Each deck of a pipetting machine is pulled by a toothed belt. This bracket holds the belt's motor off the side frame and sets the belt's tension. Datum: the motor's axis where it meets the frame's face.
- Frame: two M3 threads, each 26 mm from the axis along the belt and 15.5 mm across it, at opposite corners: upper right and lower left, seen from the motor with the belt level.
- Motor: 42.3 mm square, face 22 mm from the frame, spigot 22 mm across and 2 mm high, M3 threads 4.5 mm deep at ±15.5 mm both ways.
- Pulley: 16 mm across its flanges, fitted to the shaft before the bracket; it ends 1 mm from the frame.
- Belt: 6 mm wide, centred 5.5 mm from the frame, 13.5 mm over both strands.
- The motor must shift ±1.5 mm along the belt.
- Belt pull: 0.27 N m / 6.37 mm = 42 N.
- Other belts pass 23 mm from the axis on both sides; the next bracket's axis is 64 mm away along the belt.
- 450 a year.

The motor has to stand 22 mm off the frame with its pulley and belt running underneath. I mill the bracket from 6061 bar as a bridge: two legs, each 11 mm thick, and a 4 mm top. At 450 a year this needs no tooling.

The channel between the legs is 20 mm wide and clears the pulley's flanges by 2 mm on each side. The top has a 22.2 mm bore. It centres the motor's spigot, and the pulley passes through it already fitted.

The motor's screws go in from the frame side, through 6 mm bores in the legs. M3 x 8 screws reach 4 mm into the motor's 4.5 mm threads.

Of the four lugs, 6 mm thick, two at opposite corners take the frame screws in slots that give the ±1.5 mm of shift. The bracket is 62 mm long, so that the 5.5 mm screw heads still clear the legs by 0.75 mm at the end of the slots. That leaves 2 mm to the next bracket, so two neighbours cannot both shift fully toward each other.

The model, in build123d:

```python
"""Motor bracket."""

from collections import namedtuple
from build123d import *

UP = (0, 0, 1)
DOWN = (0, 0, -1)
RIGHT = (1, 0, 0)
BACK = (0, 1, 0)
BOTH, CUT = (-1, 1), Mode.SUBTRACT
CLEARANCE = {3: 3.4, 4: 4.5, 5: 5.5, 6: 6.6}
CAP_HEAD = {3: 5.5, 4: 7, 5: 8.5, 6: 10}
NEMA_HOLES = 31
Screws = namedtuple("Screws", "kind d length places")


def on(point, way=UP, along=None):
    """A place at the point, with its z axis toward way and its x axis toward along."""
    return Location(Plane(point, x_dir=along or (BACK if way[0] else RIGHT), z_dir=way))


def screws(kind, d, length, way, points):
    """A set of screws or dowels: where their heads seat, and the side that they go in from."""
    return Screws(kind, d, length, [on(p, way) for p in points])


def square(a, b, side):
    return [(a + i * side / 2, b + j * side / 2) for i in BOTH for j in BOTH]


BRACKET_SCREWS = screws("Cap screw", 3, 12, UP, [(s * 26, s * 15.5, 6) for s in BOTH])
Y_MOTOR_SCREWS = screws("Cap screw", 3, 8, DOWN, [(x, y, 18) for x, y in square(0, 0, NEMA_HOLES)])


def block(xs, ys, zs, mode=Mode.ADD, r=0, axis=Axis.Z):
    """A box between limits (one number: that far to both sides), its edges along the axis rounded to r."""
    limits = [sorted(v) if isinstance(v, (tuple, list)) else (-v, v) for v in (xs, ys, zs)]
    box = Solid.make_box(*[b - a for a, b in limits], Plane([a for a, _ in limits], RIGHT, UP))
    add(box.fillet(r, box.edges().filter_by(axis)) if r else box, mode=mode)


def rod(d, zs, places=(Pos(),), mode=Mode.ADD):
    """A cylinder between two heights at each place."""
    with Locations(*places), Locations((0, 0, sum(zs) / 2)):
        Cylinder(d / 2, abs(zs[1] - zs[0]), mode=mode)


def bore(d, zs, places=(Pos(),)):
    rod(d, zs, places, CUT)


def clear_for(*groups, sunk=0):
    """Clearance holes with their countersinks or counterbores, for heads that seat so deep."""
    for g in groups:
        bore(CLEARANCE[g.d], (-g.length, 0), g.places)
        if g.kind == "Sunk screw":
            with Locations(*g.places), Locations((0, 0, sunk)):
                Cone(0, 1.12 * g.d + sunk, 1.12 * g.d + sunk, align=(Align.CENTER, Align.CENTER, Align.MAX), mode=CUT)
        elif sunk:
            bore(CAP_HEAD[g.d] + 0.5, (0, sunk), g.places)


with BuildPart() as bracket:
    block(31, 21, (0, 6))
    block(21, 21, (0, 22))
    block(31, 10, (0, 18), CUT)
    bore(22.2, (0, 22))
    clear_for(Y_MOTOR_SCREWS, sunk=18)
    with BuildSketch():
        with Locations(*[(p.position.X, p.position.Y) for p in BRACKET_SCREWS.places]):
            SlotCenterToCenter(3, CLEARANCE[3])  # to tighten the belt
    extrude(amount=6, mode=CUT)

result = bracket.part
```
